- Rod of a parallelogram that keeps a robot's wrist level while the forearm tilts.
- The forearm's two pivots are 270 mm apart, and this link must match that. Its levers are 51 mm long, so 0.1 mm of error tilts the tool by 0.11°, and by up to 0.22° at the ends of travel.
- Rear end: turns on an 8 mm pin, in a flanged ball bearing 22 mm outside and 7 mm wide, flange 1.5 mm.
- Front end: sits on an 8 mm shaft that turns in the wrist's own bearings, clamped between spacers.
- Pull or push: up to 1.5 kN at the drives' peak.
- It moves with the arm, so it should be light. Indoors, dusty.
- Quantity: 300 a year.

Push decides the section, because a slim bar buckles long before it yields. With 6061-T6, 16 mm wide and 6 mm thick, Euler gives π² × 69,000 × 288 / 270² = 2.7 kN against 1.5. At 4 mm thick it would be 0.8 kN and fail. Plain stress is only 1,500 / 96 = 16 MPa.

The outline is laser cut from 6 mm plate. Both holes are then bored in one set-up, since their 270 mm distance sets the wrist's level. The rear seat holds the bearing's outer ring by a light press, and the flange stops it against the face. The front bore is a close 8 mm, as the shaft turns with the link.

The eyes are 30 mm across, which leaves 4 mm round the bearing, and they blend into the bar with large radii. Small lead-ins at both faces help the bearing and shaft in. The link is anodised.

The part in build123d (millimetres):

```python
"""Front link."""

from functools import cache
from build123d import *

FORE_LENGTH = 270
TIGHT = 0.02
LEAD_IN = 0.4
BEARING_FLANGE = 1.5
LINK_BEARING = (8, 22, 7, 25, 12.5, BEARING_FLANGE)  # F608
LINK_SEAT = LINK_BEARING[1] - TIGHT / 2
PLATE = 6
LINK_WIDTH = 16
LINK_EYE = 15
PIN_D = LINK_BEARING[0]
UP, DOWN = (Align.CENTER, Align.CENTER, Align.MIN), (Align.CENTER, Align.CENTER, Align.MAX)


def lead_in(d):
    Cone(d / 2, d / 2 + LEAD_IN, LEAD_IN, align=DOWN, mode=Mode.SUBTRACT)


def seat(d, thick):
    """A fitted bore through a plate that lies on z = 0, with a lead-in at both faces."""
    Cylinder(d / 2, thick, align=UP, mode=Mode.SUBTRACT)
    Cone(d / 2 + LEAD_IN, d / 2, LEAD_IN, align=UP, mode=Mode.SUBTRACT)
    with Locations((0, 0, thick)):
        lead_in(d)


def link(length, far_bore):
    with BuildPart() as bar:
        with BuildSketch() as outline:
            Rectangle(length, LINK_WIDTH, align=(Align.MIN, Align.CENTER))
            with Locations((0, 0), (length, 0)):
                Circle(LINK_EYE)
            fillet([v for v in outline.vertices() if abs(abs(v.Y) - LINK_WIDTH / 2) < 0.01], LINK_EYE)
        extrude(amount=PLATE)
        seat(LINK_SEAT, PLATE)
        with Locations((length, 0)):
            seat(far_bore, PLATE)
    return bar.part


@cache
def make_front_link():
    return link(FORE_LENGTH, PIN_D)


result = make_front_link()
```
